A robot's battery lies on a flat shelf and must slide out to the rear. This part keeps it in place sideways and upward, and carries the electronics in front of it.

Datum: middle of the shelf's top face, y rearward.
- Battery: 130 wide, 220 long, 104 high, 5 kg, with soft pads at both ends that fill y −116 to 116. Braking reaches 2.5 m/s².
- Shelf: M6 screws from above at (±79, ±93).
- Electronics tray, about 2 kg, upright against y −116: M4 at x ±76, 25 and 87 high, driven from the front.
- Removable battery stop, against y 116: M4 at x ±97, 39 high, driven from the rear.
- Room: 110 mm to each side, 135 mm high; in the lowest 15 mm only 90 mm to each side, as the suspension's anti-roll bar swings up there.
- Indoor use, 2,000 a year.

A battery that leaves endways needs a tunnel, not a tub. One 2 mm steel sheet is laser-cut and bent to a hat section over it, with 1 mm free at each side and above. The feet reach 88 mm out and take the four M6 screws.

Both ends stay open. The tray closes the front and the stop closes the rear, so neither needs a wall of its own. Both hang on ears bent outward from the side walls, with their faces at y ±116. The front ears span both rows of tray screws. The rear ones reach 105 mm out, past the stop's screws.

All eight bends are made in the one blank, and no welding is needed. Two millimetres is too thin for a good M4 thread, so the ears have 5.4 mm holes for clinched nuts. Powder coating protects the steel.

CAD program (CadQuery, mm):

```python
"""Battery box."""

import cadquery as cq

CLEAR = {3: 3.4, 4: 4.5, 5: 5.5, 6: 6.6, 8: 9, 10: 11}  # ISO 273, medium
CLINCH_HOLE = {3: 4.2, 4: 5.4}
FLOOR_Z = 31
FLOOR_T = 8
FLOOR_TOP = FLOOR_Z + FLOOR_T
BATTERY_W, BATTERY_L, BATTERY_H, PAD_T = 130, 220, 104, 6
SPACER_L = 60
BOX_T = 2
BOX_END_X = 88
BOX_SCREW = (79, 93)
BOX_HEADROOM = 1
BOX_L, BOX_H = BATTERY_L + 2 * PAD_T, BATTERY_H + BOX_HEADROOM + BOX_T
BOX_Z = FLOOR_TOP + SPACER_L + BOX_T
BATTERY_STOP_W = 210
BATTERY_STOP_Z = 140
BATTERY_STOP_SCREW_X = 97
TRAY_SCREW_X = 76
TRAY_SCREW_ZS = (126, 188)
SIDES = (-1, 1)
CORNERS = [(sx, sy) for sx in SIDES for sy in SIDES]


def four(x, y):
    return [(sx * x, sy * y) for sx, sy in CORNERS]


def pair(x, y):
    return [(sx * x, y) for sx in SIDES]


def half_hat(inside, outside, end_x, height, t, width):
    """The +X half of the hat, bent at an inner radius of one thickness."""
    return (
        cq.Workplane("XZ")
        .moveTo(0, height)
        .lineTo(inside - t, height)
        .tangentArcPoint((outside, height - 2 * t), relative=False)
        .lineTo(outside, 2 * t)
        .tangentArcPoint((outside + t, t), relative=False)
        .lineTo(end_x, t)
        .lineTo(end_x, 0)
        .lineTo(outside + t, 0)
        .tangentArcPoint((inside, 2 * t), relative=False)
        .lineTo(inside, height - 2 * t)
        .tangentArcPoint((inside - t, height - t), relative=False)
        .lineTo(0, height - t)
        .close()
        .extrude(width / 2, both=True)
    )


def ear(inside, outside, way, tip, end_y, t, low, high):
    """An ear on the +X leg, bent outwards at an inner radius of one thickness."""
    root_y = end_y - t / 2 - 10
    return (
        cq.Workplane("XY", origin=(0, 0, low))
        .moveTo(inside, way * root_y)
        .lineTo(inside, way * (end_y - 2 * t))
        .tangentArcPoint((outside + t, way * end_y), relative=False)
        .lineTo(tip, way * end_y)
        .lineTo(tip, way * (end_y - t))
        .lineTo(outside + t, way * (end_y - t))
        .tangentArcPoint((outside, way * (end_y - 2 * t)), relative=False)
        .lineTo(outside, way * root_y)
        .close()
        .extrude(high - low)
    )


BATTERY_STOP_SCREWS = pair(BATTERY_STOP_SCREW_X, BATTERY_STOP_Z - BOX_Z)
TRAY_SCREWS = [spot for z in TRAY_SCREW_ZS for spot in pair(TRAY_SCREW_X, z - BOX_Z)]

leg = BATTERY_W / 2 + BOX_T
inside, outside = leg - BOX_T / 2, leg + BOX_T / 2
# Two ears carry the electronics tray, which closes the front, and two the battery stop
ears = (
    (-1, TRAY_SCREW_X + 8, TRAY_SCREW_ZS),
    (1, BATTERY_STOP_W / 2, (BATTERY_STOP_Z - 5, BATTERY_STOP_Z + 5)),
)

part = half_hat(inside, outside, BOX_END_X, BOX_H, BOX_T, BOX_L - 6 * BOX_T)
for way, tip, (low, high) in ears:
    part = part.union(
        ear(inside, outside, way, tip, BOX_L / 2, BOX_T, low - BOX_Z - 10, high - BOX_Z + 10)
    )
part = part.mirror("YZ", union=True)

box_holes = (
    cq.Workplane("XY")
    .pushPoints(four(*BOX_SCREW))
    .circle((CLEAR[6] + 0.4) / 2)
    .extrude(BOX_T)
)
tray_holes = (
    cq.Workplane("XZ", origin=(0, -BOX_L / 2, 0))
    .pushPoints(TRAY_SCREWS)
    .circle(CLINCH_HOLE[4] / 2)
    .extrude(-BOX_T)
)
battery_stop_holes = (
    cq.Workplane("XZ", origin=(0, BOX_L / 2, 0))
    .pushPoints(BATTERY_STOP_SCREWS)
    .circle(CLINCH_HOLE[4] / 2)
    .extrude(BOX_T)
)

result = part.cut(box_holes).cut(tray_holes).cut(battery_stop_holes)
```
